A guard cage closes the rear of a shear. This upright stands beside its door, on the lock's side, and also carries the safety switch and its cable.

Heights are from the floor; sideways positions are from the upright's centreline.

- It stands on a foot plate 6 thick and ends at 1410, level with the door.
- A fixed panel and a kick rail meet the side away from the door. Their M6 screws sit 17.5 towards the outside of the cage, at 92, 200, 520, 950 and 1235.
- The room between panel and door gap is 60; the cage's wall line allows 60 in depth.
- The door switch goes on the door's side: two M4 screws at 1290 and 1350, 6 towards the inside.
- Cable saddles go on the inside face: M4 at 595, 885 and 1175, on the centreline.
- The door's lock catches behind a keeper, 40 high, that is welded to the door's side at 1120, 5 to 10 towards the outside.
- Someone may lean on the door's latch, at 1120, with 500 N.
- One per machine, 60 a year.

Square tube, 60 x 60 x 3 mm in S235, fills the room allowed and offers a flat face to each neighbour. It is sawn to 1404 mm, so with the foot plate it ends level with the door.

If the upright had to take the 500 N alone, the moment at its foot would be 0.56 kNm, or about 48 N/mm². The panel and kick rail beside it only help.

A 3 mm wall holds just three turns of an M6 thread, and the inside can't be reached for nuts. The holes are therefore sized for blind rivet nuts: five of 9 mm for panel and kick rail, and five of 6 mm for switch and saddles. Each goes through one wall only.

Three faces are drilled. The fourth, towards the outside of the cage, stays plain, so nothing can be undone there from outside.

CAD program (build123d, mm):

```python
"""Latch post."""

from build123d import *

PX = (1, 0, 0)
NX = (-1, 0, 0)
PY = (0, 1, 0)
PZ = (0, 0, 1)
ORIGIN = (0, 0, 0)
CUT = Mode.SUBTRACT


def spaced(count, pitch):
    return [(k - (count - 1) / 2) * pitch for k in range(count)]


RIVET_NUT = {4: (6, 10, 5), 6: (9, 13, 7), 8: (11, 17, 9)}  # hole, length as set, length of thread
SIDE_T = 25
POST_W, POST_WALL, POST_Z, DOOR_POST_TOP = 60, 3, (6, 1449), 1410
PANEL_HOLES = (200, 520, 950, 1235)
KICK_HOLE = 92
CAGE_HEIGHTS, FLANGE_HOLE = (*PANEL_HOLES, KICK_HOLE), SIDE_T / 2
POST_HOLE = POST_W / 2 - FLANGE_HOLE
SWITCH_Y = -6
SWITCH_Z = 1320
SWITCH_HOLES = spaced(2, 60)
POST_TIES = (595, 885, 1175)


def at(place, way=PZ, across=None):
    """A place whose z points that way."""
    return Location(Plane(origin=place, x_dir=across, z_dir=way))


def row(places, way=PZ, across=None):
    return [at(place, way, across) for place in places]


def boss(d, length, places=(ORIGIN,), way=PZ, mode=Mode.ADD):
    with Locations(*row(places, way)):
        Cylinder(d / 2, length, align=(Align.CENTER, Align.CENTER, Align.MIN), mode=mode)


def drill(d, depth, places=(ORIGIN,), way=PZ):
    boss(d, depth, places, way, CUT)


def outline(plane, corners):
    """A sketch through corners (u, v) or (u, v, radius)."""
    with BuildSketch(plane) as sketch:
        with BuildLine():
            Polyline(*[corner[:2] for corner in corners], close=True)
        make_face()
        for u, v, radius in (corner for corner in corners if len(corner) == 3):
            fillet(sketch.vertices().sort_by_distance((u, v, 0))[0], radius)
    return sketch.sketch


def along_x(corners, x0, x1, mode=Mode.ADD):
    extrude(outline(Plane.YZ.offset(x0), corners), x1 - x0, dir=PX, mode=mode)


def along_z(corners, z0, z1, mode=Mode.ADD, frame=Pos()):
    plane = Plane(frame).offset(z0)
    extrude(outline(plane, corners), z1 - z0, dir=plane.z_dir, mode=mode)


def rectangle(u0, u1, v0, v1, *radius):
    return [(u0, v0, *radius), (u1, v0, *radius), (u1, v1, *radius), (u0, v1, *radius)]


def centred(w, h, *radius):
    return rectangle(-w / 2, w / 2, -h / 2, h / 2, *radius)


def box_tube(w, h, wall, start, end, along=along_x):
    along(centred(w, h, 2 * wall), start, end)
    along(centred(w - 2 * wall, h - 2 * wall, wall), start, end, CUT)


with BuildPart() as p:
    box_tube(POST_W, POST_W, POST_WALL, POST_Z[0], DOOR_POST_TOP, along_z)
    drill(RIVET_NUT[6][0], POST_WALL, [(POST_W / 2, POST_HOLE, z) for z in CAGE_HEIGHTS], NX)
    drill(RIVET_NUT[4][0], POST_WALL, [(-POST_W / 2, SWITCH_Y, SWITCH_Z + z) for z in SWITCH_HOLES], PX)
    drill(RIVET_NUT[4][0], POST_WALL, [(0, -POST_W / 2, z) for z in POST_TIES], PY)

result = p.part
```
